Under each rotor of a spray drone, liquid comes down a rod and must split to two nozzle tubes; a screw cap below lets air out of the line. Design the fitting that joins them. The datum is where the rod's axis crosses that of the tubes.

The rod is 12 mm across and ends 8 mm above the datum. Its duct is 4.5 mm wide and 1.5 mm off centre. The nozzle tubes, 10 mm outside with a 7 mm bore, point left and right and begin 16 mm from the datum. All three are bonded in. The cap has an M18 x 1.5 thread and seals with a flat rubber disc against an end face 26 mm below the datum.

The line works at up to 4 bar and is tested at 6. The liquid is pesticide, and the bar gets knocked in transport. 4,000 a year.

Four openings meet in one point, which a mould with four slides can core in a single shot. I choose PA6-GF30 for stiffness against knocks.

The tubes sit 18 mm deep and the rod 14 mm, for bond length. At 6 bar the end load on a tube is 0.6 x 81 mm² = 49 N. The thinnest wall is 1.6 mm, at the mouth of the rod's socket, where the pressure makes at most 0.6 x 6.2 / 1.6 = 2.3 MPa.

Because the rod's duct is off centre, the passage under it opens to an 8 mm cone. The duct's far edge lies 3.75 mm from the axis, so it stays uncovered whichever way the rod is turned.

The lower spout has an 11 mm bore, and its end leaves a ring over 2 mm wide for the seal. Its thread is chased on the lathe, so no parting line crosses it.

The part in FreeCAD (millimetres):

```python
"""Spray tee."""

import math
import FreeCAD as App
import Part
from FreeCAD import Vector

DRAFT = 1.0
CORE_DRAFT = 0.6
BOND_PLAY = 0.15
ROD_D = 12
ROD_FOOT = 8
BAR_D = 10
BAR_FROM = 16
FITTING_D = 14
NOZZLE_THREAD = 18
SPOUT_THREAD = -13
BLEED_END = -26

# Directions of the radius and of the axis
ON_Z = (Vector(1, 0, 0), Vector(0, 0, 1))
ON_X = (Vector(0, 1, 0), Vector(1, 0, 0))


def lean(height, degrees=DRAFT):
    """How far a drafted wall moves in over that height."""
    return abs(height) * math.tan(math.radians(degrees))


def turned(profile, on=ON_Z):
    """A profile of (radius, height) revolved about the axis."""
    side, axis = on
    points = [side * r + axis * z for r, z in profile]
    face = Part.Face(Part.makePolygon(points + points[:1]))
    return face.revolve(Vector(0, 0, 0), axis, 360)


def boss(d, start, end, on=ON_Z, draft=0):
    """A round boss, d across at its start, which narrows by the draft."""
    return turned([(0, start), (d / 2, start), (d / 2 - lean(end - start, draft), end), (0, end)], on)


def bar_core(mouth, floor, end=0):
    """The seat for a bar tube, and the passage behind it."""
    seat = boss(BAR_D + BOND_PLAY + 2 * lean(mouth - floor, CORE_DRAFT), mouth, floor, ON_X, CORE_DRAFT)
    passage = boss(7, floor, end, ON_X, CORE_DRAFT)
    return seat.fuse(passage)


def spout(end):
    r = NOZZLE_THREAD / 2 - 0.02  # class 6g
    return turned([(0, 0), (6, 0), (6, SPOUT_THREAD + 3), (r, SPOUT_THREAD), (r, end + 1), (r - 1, end), (0, end)])


def spout_bore(end):
    return turned([(0, end), (5.7, end), (5.5, SPOUT_THREAD - 1.5), (3, SPOUT_THREAD + 1.5), (2.8, 0), (0, 0)])


SPRAY_TEE_L = 68
SPRAY_TEE_TOP = 22
ROD_SOCKET_D = 15.6

half = SPRAY_TEE_L / 2
tee = boss(FITTING_D, -half, half, ON_X)
tee = tee.fuse(turned([(0, 0), (5.5, 0), (ROD_SOCKET_D / 2, ROD_FOOT - 2), (ROD_SOCKET_D / 2, SPRAY_TEE_TOP), (0, SPRAY_TEE_TOP)]))
tee = tee.fuse(spout(BLEED_END)).removeSplitter()
for s in (-1, 1):
    tee = tee.cut(bar_core(s * half, s * BAR_FROM))
tee = tee.cut(spout_bore(BLEED_END))
tee = tee.cut(boss(ROD_D + BOND_PLAY, ROD_FOOT, SPRAY_TEE_TOP, draft=-CORE_DRAFT))
tee = tee.cut(turned([(0, 0), (2.2, 0), (2.3, 4.5), (4, ROD_FOOT), (0, ROD_FOOT)]))

result = tee.removeSplitter()
Part.show(result)
```
